The stationary bottom shell of a small turning camera, indoors on a shelf or wall plate. Heights are from the table; angles run from the front, anticlockwise from above.

- Closes a metal deck, underside 6.7 up. Its four bosses, 4.4 across, end 4.8 up at radius 28.5, at 45, 130, 230 and 315 degrees, and take 2 x 6 screws with 3.8 heads.
- Four rubber feet, 9 across and 1.5 thick, stand 1 proud. No screw may show.
- A turning housing, 92 across, starts 16.25 up; leave a 0.5 gap.
- At the back a USB socket, 8.94 x 3.2, is centred 10.3 up with its mouth 40.1 from the centre. The deck holds it. The plug's grip is 11 x 6.
- The socket's inlet board is screwed down to the deck by two 2 x 6 screws at radius 33.6, at 147 and 213 degrees. Their tips reach down to 2.7 up.
- A supply lead, 1.5 thick, runs from that board to the centre at 198 degrees, its middle 6.2 up at the board and 3.5 up from radius 19.5 inward. A fork on the deck, 4.3 wide, holds it at radius 17.5 and ends 2.8 up. A turning retainer, 29 across, lies over the lead, its underside 5.15 up.
- Wall plate: three lugs at 120 degrees, 13 degrees long, stems at radius 18.6 to 20.9, heads to 22.8, locked by a 30-degree turn that must not work loose.
- 100,000 a year.

The flank of this shell is in full view, so I mould it in ABS with 2 mm walls, parted at the rim, 15.75 up. The screws go in under the feet: each foot lies in a 9.4 mm recess, and the screw's head sits in a 4.4 mm well behind it.

The port is 13 x 7 mm, which leaves 1 mm beside the plug's grip and 0.5 mm above and below; one slide forms it. The socket is already on the deck when the dish comes up from below, so the wall behind the port is slotted open at the top to pass round it.

Each lock slot is 4.5 mm wide where the lug's head enters and 2.5 mm along the turn. A tongue beside it, 1.7 mm wide and about 10 mm long, carries a 0.5 mm bump that springs back behind the lug. That gives the click without another piece.

The part in build123d (millimetres):

```python
"""Dish."""

import math
from build123d import *

WALL = 2
BLEND = 0.5
DRAFT = 1
SLIM_DRAFT = 0.55
SLIP = 0.1
SCREW_L = 6
CLEAR_D = 2.4
BOSS_D = 4.4
SINK_D = 4.4
TIP_ROOM = 0.6
BODY_R, SEAM_Z, SEAM_GAP = 46, 16, 0.5
FLOOR_Z, DISH_BLEND = 1, 9
DISH_FLANK = [(36.6, FLOOR_Z), (43.6, 9), (45.7, 13.4)]
FOOT_R, FOOT_D, FOOT_T, FOOT_ANGLES = 28.5, 9, 1.5, (45, 130, 230, 315)  # the feet hide the dish screws
DISH_SEAT_Z, DECK_SEAT_Z, HAT_D, HAT_LIP = 3.3, 4.8, 7.4, 0.6
LOCK_R, LOCK_SLOT, LOCK_ENTRY, LOCK_TURN, LOCK_ENTRY_ARC, LOCK_ANGLES = 18.5, 2.5, 4.5, 30, 16, (-20, 100, 220)  # slots for the twist-lock plate
CLICK_T, CLICK_SLIT, CLICK_BUMP, CLICK_TIP_ARC = 1.7, 1.2, 0.5, 3  # a tongue beside each slot clicks in behind the plate's lug, 0.3 N m in all
CHANNEL_W, CHANNEL_R, CHANNEL_DEEP = 6, 22, 0.5  # the supply lead lies in this, 0.9 below the turning retainer
PORT_Z, PORT_Y, PORT_W, PORT_H, PORT_WALL = 10.3, 40.5, 13, 7, 1.2  # room for the grip of a USB type C plug
SOCKET_W = 8.94
SOCKET_H = 3.2
INLET_T = 1
INLET_SCREW_R = 33.6
INLET_SCREW_ANGLE = 33
INLET_Z = PORT_Z - SOCKET_H / 2 - INLET_T
DECK_Z = 6.7
INLET_SOCKET = (33.6, 198)  # radius and azimuth, under the board


def polar(r, azimuth):
    return (r * math.sin(math.radians(azimuth)), -r * math.cos(math.radians(azimuth)))


def lean(height, angle=SLIM_DRAFT):
    return abs(height) * math.tan(math.radians(angle))


def outline(points, plane=Plane.XZ):
    """A polygon; a third number rounds that corner."""
    with BuildSketch(plane) as sketch:
        with BuildLine():
            Polyline(*[point[:2] for point in points], close=True)
        make_face()
        for x, y, radius in (point for point in points if len(point) == 3):
            fillet(sketch.vertices().sort_by_distance((x, y))[0], radius)
    return sketch.sketch


def fan(r0, r1, a0, a1, z=0):
    """Part of an annulus between two azimuths."""
    with BuildSketch(Plane.XY.offset(z)) as sketch:
        with BuildLine():
            for r in (r0, r1):
                ThreePointArc(polar(r, a0), polar(r, (a0 + a1) / 2), polar(r, a1))
            for a in (a0, a1):
                Line(polar(r0, a), polar(r1, a))
        make_face()
    return sketch.sketch


def post(places, root, end, d, draft=DRAFT, mode=Mode.ADD, plane=Plane.XY):
    """Round bosses along z, d across at their free end and wider at the root."""
    radii = (d / 2 + lean(end - root, draft), d / 2)[:: 1 if end > root else -1]
    with Locations(*[plane.location * Pos(*at, (root + end) / 2) for at in places]):
        Cone(*radii, abs(end - root), mode=mode) if draft else Cylinder(d / 2, abs(end - root), mode=mode)


def hole(places, z0, z1, d, plane=Plane.XY):
    post(places, z0, z1, d, 0, Mode.SUBTRACT, plane)


def rib(at, root, end, size, turn=0, draft=DRAFT, mode=Mode.ADD):
    """A drafted block along z, of that size at its free end."""
    grow, ends = 2 * lean(end - root, draft), []
    for z, more in ((root, grow), (end, 0)):
        with BuildSketch(Plane.XY.offset(z)) as section:
            with Locations(at):
                Rectangle(size[0] + more, size[1] + more, rotation=turn)
        ends.append(section.sketch)
    loft(ends, ruled=True, mode=mode)


def inside(face, inset, z0, z1):
    """The half section that lies inset within a skin, from the axis outward and between two heights."""
    with BuildSketch() as half:
        add(Face(face.outer_wire().offset_2d(-inset, Kind.INTERSECTION)) if inset else face)
        with Locations((0, z0)):
            Rectangle(2 * BODY_R, z1 - z0, align=(Align.MIN, Align.MIN), mode=Mode.INTERSECT)
    with BuildSketch(Plane.XZ) as sketch:
        with BuildLine():
            for edge in half.edges():  # arcs whose circle would cross the axis are turned as splines
                wide = edge.geom_type == GeomType.CIRCLE and edge.radius > abs(edge.arc_center.X)
                Spline(*[edge @ (k / 6) for k in range(7)], tangents=(edge % 0, edge % 1)) if wide else add(edge)
        make_face()
    return sketch.sketch


def trim(section, z0, z1):
    """Takes away all that stands outside a turned section, between two heights."""
    with BuildSketch(Plane.XZ) as beyond:
        with Locations((0, z0)):
            Rectangle(2 * BODY_R, z1 - z0, align=(Align.MIN, Align.MIN))
        add(Plane.XZ.to_local_coords(section), mode=Mode.SUBTRACT)
    revolve(beyond.sketch, Axis.Z, mode=Mode.SUBTRACT)


FEET = [polar(FOOT_R, a) for a in FOOT_ANGLES]
INLET_SCREWS = [polar(INLET_SCREW_R, 180 + side * INLET_SCREW_ANGLE) for side in (-1, 1)]


def dish_section(inset=0, top=SEAM_Z - SEAM_GAP / 2):
    rim = SEAM_Z - SEAM_GAP / 2
    with BuildSketch() as skin:
        with BuildLine():
            ThreePointArc(*DISH_FLANK)
            Polyline(DISH_FLANK[-1], (BODY_R, rim), (BODY_R + 1, rim + 8), (-5, rim + 8), (-5, FLOOR_Z), DISH_FLANK[0])
        make_face()
        fillet(skin.vertices().sort_by_distance(DISH_FLANK[0])[0], DISH_BLEND)
    return inside(skin.face(), inset, 0, top)


def port_section(y, more=0):
    with BuildSketch(Plane.XZ.offset(-y)) as port:
        with Locations((0, PORT_Z)):
            RectangleRounded(PORT_W + 2 * more, PORT_H + 2 * more, 2.5 + more)
    return port.sketch


floor_top = FLOOR_Z + WALL
with BuildPart() as dish:
    # bosses and the port's housing, trimmed inside the skin
    post(FEET, floor_top - 1, DECK_SEAT_Z + HAT_LIP, HAT_D)
    rib((0, PORT_Y - PORT_WALL + 4), floor_top, PORT_Z + PORT_H / 2 + PORT_WALL - 0.1, (PORT_W + 2 * PORT_WALL, 7.8), draft=SLIM_DRAFT)
    trim(dish_section(WALL / 2), 0, SEAM_Z - 0.5)
    revolve(dish_section() - dish_section(WALL, SEAM_Z), Axis.Z)
    fillet(dish.edges().filter_by_position(Axis.Z, floor_top, floor_top).filter_by(lambda edge: edge.is_closed and edge.length < 4 * HAT_D), BLEND)
    # foot recesses, screw wells and the deck's pilots
    hole(FEET, 0, FOOT_T, FOOT_D + 0.4)
    hole(FEET, 0, DISH_SEAT_Z, SINK_D)
    hole(FEET, 0, DECK_SEAT_Z, CLEAR_D)
    hole(FEET, DECK_SEAT_Z, DECK_Z, BOSS_D + 3 * SLIP)
    # room for the tips of the inlet board's screws, and for the supply lead
    hole(INLET_SCREWS, INLET_Z + INLET_T - SCREW_L - TIP_ROOM, INLET_Z, CLEAR_D)
    with BuildSketch(Plane.XY.offset(floor_top)):
        with Locations(polar(CHANNEL_R / 2, INLET_SOCKET[1])):
            SlotCenterToCenter(CHANNEL_R, CHANNEL_W, rotation=INLET_SOCKET[1] + 90)
    extrude(amount=-CHANNEL_DEEP, taper=30, mode=Mode.SUBTRACT)
    # port; its back is slotted from above, so that the dish comes up round the socket
    loft([port_section(PORT_Y), port_section(BODY_R + 1, 0.1)], ruled=True, mode=Mode.SUBTRACT)
    half, sill = SOCKET_W / 2 + 0.35, PORT_Z - SOCKET_H / 2 - 0.3
    slot = [(-half - 0.6, SEAM_Z), (-half, sill, 1), (half, sill, 1), (half + 0.6, SEAM_Z)]
    extrude(outline(slot, Plane.XZ.offset(-PORT_Y - SLIP)), 2 * PORT_WALL, dir=(0, -1, 0), mode=Mode.SUBTRACT)
    # twist-lock slots, each with its click tongue
    slit_r, slit_arc, flank_arc = LOCK_R - CLICK_T - CLICK_SLIT, math.degrees(CLICK_SLIT / LOCK_R), math.degrees(CLICK_BUMP / LOCK_R)
    for start in LOCK_ANGLES:
        extrude(fan(LOCK_R, LOCK_R + LOCK_SLOT, start, start + LOCK_ENTRY_ARC + LOCK_TURN), floor_top + 1, dir=(0, 0, 1), mode=Mode.SUBTRACT)
        extrude(fan(LOCK_R, LOCK_R + LOCK_ENTRY, start, start + LOCK_ENTRY_ARC), floor_top + 1, dir=(0, 0, 1), mode=Mode.SUBTRACT)
        click = start + LOCK_TURN
        extrude(fan(slit_r, LOCK_R - CLICK_T, start, click + CLICK_TIP_ARC), floor_top + 1, dir=(0, 0, 1), mode=Mode.SUBTRACT)
        extrude(fan(slit_r, LOCK_R + LOCK_SLOT / 2, click + CLICK_TIP_ARC, click + CLICK_TIP_ARC + slit_arc), floor_top + 1, dir=(0, 0, 1), mode=Mode.SUBTRACT)
        bump = [polar(LOCK_R + rise * CLICK_BUMP, click + along * flank_arc) for rise, along in ((-0.4, -1.7), (1, -0.3), (1, 0.3), (-0.4, 1.7))]
        extrude(outline(bump, Plane.XY.offset(FLOOR_Z)), WALL, dir=(0, 0, 1))

result = dish.part
```
